- 200 a year, one for each liquid-handling robot. It ties the moving end of a small drag chain to the pipetting head, which travels 68 mm up and down.
- Datum: the left one of two M3 threads in the head plate's level top. The other is 14 mm to its right.
- Chain end: an upright face that looks forward, 17.8 mm in front of the datum. Its two M3 inserts are 33.5 mm up, 16.8 and 27.2 mm to the left.
- With the head fully raised, a motor housing hangs 6 mm above the head plate. It covers both threads and ends 1 mm in front of them.
- The head cover's top edge begins 21 mm in front and stands 2 mm above the head plate.
- Load: a 45 g chain, about 0.5 N, and two thin leads.
- Indoors, wiped with 70% ethanol.

Two screw faces at right angles and a very small load suit a bent sheet part. It is laser cut from 4 mm 5052-H32, which takes a bend of one thickness, then bent once and left bare.

- **Foot:** 4 mm thick. With low button heads of 1.65 mm it stands 5.65 mm high, under the housing's 6 mm.
- **Bend:** 4 mm inside and 8 mm outside. The round corner passes 1.4 mm from the cover's edge; a square one would run into it, as the upright's front face stands 21.8 mm forward.
- **Upright:** it rises in front of the motor housing, then an 18 mm high flag reaches left to the chain's inserts. The chain so runs beside the housing.
- **Neck:** the flag joins the foot's upright through a strip 8 mm wide, ample for about 0.5 N and two leads.

All holes are 3.4 mm, for M3 screws.

The part in build123d (millimetres):

```python
"""Chain hanger. On the head plate's top, for the lift chain's moving end.
x runs forward, y to the right and z up; the datum, the left thread in the head plate's top, lies at (189, 310, 186)."""

import math
from typing import NamedTuple
from build123d import *

UP = (0, 0, 1)
DOWN = (0, 0, -1)
FRONT = (1, 0, 0)
RIGHT = (0, 1, 0)
LEFT = (0, -1, 0)
BELOW = (Align.CENTER, Align.CENTER, Align.MAX)
CLEAR = {2: 2.4, 2.5: 2.9, 3: 3.4, 4: 4.5, 5: 5.5}


def grid(xs, ys, zs):
    return [(x, y, z) for x in xs for y in ys for z in zs]


def both(size, middle=0):
    return middle - size, middle + size


class Chain(NamedTuple):
    """An energy chain's link, and how many links lie in the fixed run, the bend and the moving run."""
    wide: float
    high: float
    pitch: float
    out: int
    bend: int
    back: int

    @property
    def radius(self):
        return self.pitch / 2 / math.sin(math.pi / 2 / self.bend)

    @property
    def taps(self):
        return grid([-1.1 * self.high], [0], both(self.wide / 5))


SHEET = 1.5
STAGE_W = 68
SADDLE_TOP = 46
STEP_T = 24
LEG_T = 10
ARM_Y = 246
LIFT_X = 135
ARM_Z = SADDLE_TOP + STEP_T + STAGE_W / 2
HEAD_Y = ARM_Y + SADDLE_TOP + LEG_T + STAGE_W / 2
TRACK_H = 12
HEAD_BACK = -52
HEAD_TOP = 132
NOZZLE_Z = 54
HEAD = Pos(LIFT_X + SADDLE_TOP - HEAD_BACK, HEAD_Y, NOZZLE_Z)
ARM_TOP = ARM_Z + STAGE_W / 2
CARRIER_T = 4
CHAIN_CHEEK = 4
CHAIN_SEAM = 0.5
CHAINS = [Chain(30, 20, 25, 5, 8, 8), Chain(30, 20, 25, 5, 6, 5), Chain(26, 15, 20, 2, 4, 4)]  # the last one is this hanger's
CHAIN_PLACES = [Location(Plane(point, run, across)) * Pos(Y=c.high / 2) for c, (point, run, across) in zip(CHAINS, (
    ((15, 360, 0), RIGHT, FRONT), ((138, 256.5, ARM_TOP + TRACK_H), FRONT, LEFT), ((LIFT_X, 288, 276), UP, RIGHT)))]
LAST_PINS = [place * Pos((c.out - c.back) * c.pitch, 2 * c.radius) for place, c in zip(CHAIN_PLACES, CHAINS)]
MOVING_ENDS = [pin * Pos(Y=c.high / 2 + CHAIN_SEAM + CHAIN_CHEEK + CARRIER_T) for pin, c in zip(LAST_PINS, CHAINS)]  # the last one lies in the plane of the front face of this hanger's upright, 7.5 above its top edge
HANGER_TAPS = grid([HEAD_BACK + 8], (-26, -12), [HEAD_TOP])


def on(point, axis=UP):
    return Location(Plane(point, z_dir=axis))


def within(place, points):
    return [tuple((place * Pos(*p)).position) for p in points]


def block(xs, ys, zs, mode=Mode.ADD):
    with Locations((min(xs), min(ys), min(zs))):
        Box(abs(xs[1] - xs[0]), abs(ys[1] - ys[0]), abs(zs[1] - zs[0]), align=Align.MIN, mode=mode)


def holes(points, d, depth, face=UP):
    """Holes sunk from points on a face that looks the given way."""
    with Locations(*[on(p, face) for p in points]):
        Cylinder(d / 2, depth, align=BELOW, mode=Mode.SUBTRACT)


def beside(points, t):
    """The line that runs t to the left of points."""
    p = [Vector(*q) for q in points]
    left = [(b - a).normalized().rotate(Axis.Z, 90) for a, b in zip(p, p[1:])]
    return [tuple(q + (m + n) * (t / (1 + m.dot(n))))[:2] for q, m, n in zip(p, left[:1] + left, left + left[-1:])]


def outline(points, radii=()):
    """A polygon, with (corner, radius) rounded."""
    with BuildSketch() as shape:
        Polygon(*points, align=None)
        for corner, r in radii:
            fillet(shape.vertices().sort_by_distance((*corner, 0))[0], r)
    return shape.sketch


def slab(axis, face, span):
    """A face drawn across an axis (X: y, z; Y: x, z; Z: x, y), extruded over a span of that axis."""
    plane, way = {"X": (Plane.YZ, FRONT), "Y": (Plane.XZ, RIGHT), "Z": (Plane.XY, UP)}[axis]
    return Pos(Vector(way) * span[0]) * extrude(plane * face, amount=span[1] - span[0], dir=way, mode=Mode.PRIVATE)


def folded(axis, points, span, t=SHEET, inner=()):
    """Sheet that lies to the left of points, bent at each corner to an inner radius."""
    back, radii = beside(points, t), []
    for k, r in enumerate(inner or [t] * (len(points) - 2), 1):
        a, b, c = (Vector(*q) for q in points[k - 1:k + 2])
        outside = (b - a).cross(c - b).Z > 0
        radii += [(points[k], r + t * outside), (back[k], r + t * (not outside))]
    return slab(axis, outline([*points, *back[::-1]], radii), span)


end, screws = MOVING_ENDS[2].position, within(HEAD, HANGER_TAPS)
(x, left, low), right, top = screws[0], screws[1][1], end.Z - CHAINS[2].high / 2
with BuildPart() as hanger:
    add(folded("Y", [(x - 6, low), (end.X, low), (end.X, top)], (left - 6, right + 6), CARRIER_T))
    block((end.X - CARRIER_T, end.X), (end.Y - 11, left), (top - 18, top))
    block((end.X - CARRIER_T, end.X), (left + 2, right + 6), (low + 20, top), Mode.SUBTRACT)
    holes(screws, CLEAR[3], CARRIER_T, DOWN)
    holes(within(MOVING_ENDS[2], CHAINS[2].taps), CLEAR[3], CARRIER_T, FRONT)

result = hanger.part
```
